Oil and nitrogen have to stay in a shock absorber, and dirt out, where its rod leaves the housing. Heights are from the underside of the steel washer that carries this seal.

- Rod: 14 mm, hard chromed and polished, sliding at 1 m/s and more.
- Washer: 20 mm bore, 4 mm thick. The seal must be fast on it. The washer's faces are free out to 30 mm diameter below and 27 mm above.
- Room below: a well 30 mm across and 7 mm deep.
- Room above: a plastic cap's 27 mm hole, whose top lies at 7.5 mm. A foam stop lands on that top.
- Gas pressure from below: 0.5 MPa, up to 1 MPa.
- −30 to +80 °C; mineral oil.
- 200,000 a year.

I mould NBR, which stands the oil, straight onto the washer. The rubber passes through the 20 mm bore and laps 3 mm over both faces, 1 to 1.5 mm thick, so it is locked in place as well as bonded.

There are two lips, each moulded to 12.8 mm so that it grips the rod by 0.6 mm a side. The lower one holds oil and gas. A groove round its back, at the height of the lip's edge, takes a garter spring of 1.6 mm cord that keeps the lip closed as the rubber ages. The upper lip wipes off dust.

Between the lips the bore opens to 16 mm, so only the two edges rub. The seal reaches 5.8 mm below the washer, 1.2 mm short of the well's floor. Its top is at 7 mm, 0.5 mm under the face where the foam lands.

The model, in FreeCAD:

```python
"""Rod seal."""

import FreeCAD as App
import Part
from FreeCAD import Vector

ROD_D = 14
WASHER_BORE = 20
WASHER_T = 4
LIP_GRIP, GARTER_R, GARTER_Z, GARTER_CORD = 0.6, 10, -3.6, 1.6

lip, heel, hole, lap = ROD_D / 2 - LIP_GRIP, ROD_D / 2 + 1, WASHER_BORE / 2, WASHER_BORE / 2 + 3

profile = [
    (lip, GARTER_Z), (lip, GARTER_Z - 0.3), (heel, -5.8), (hole, -5.8), (hole, -1.5), (lap, -1), (lap, 0), (hole, 0),  # oil lip
    (hole, WASHER_T), (lap, WASHER_T), (lap, WASHER_T + 1), (hole - 0.5, WASHER_T + 1), (heel, WASHER_T + 3), (lip, WASHER_T + 3), (lip, WASHER_T + 2.6),  # dust lip
    (heel, WASHER_T), (heel, 0),
]
wire = Part.makePolygon([Vector(r, 0, z) for r, z in profile + profile[:1]])
seal = Part.Face(wire).revolve(Vector(0, 0, 0), Vector(0, 0, 1), 360)
garter = Part.makeTorus(GARTER_R, GARTER_CORD / 2, Vector(0, 0, GARTER_Z))

result = seal.cut(garter)
Part.show(result)
```
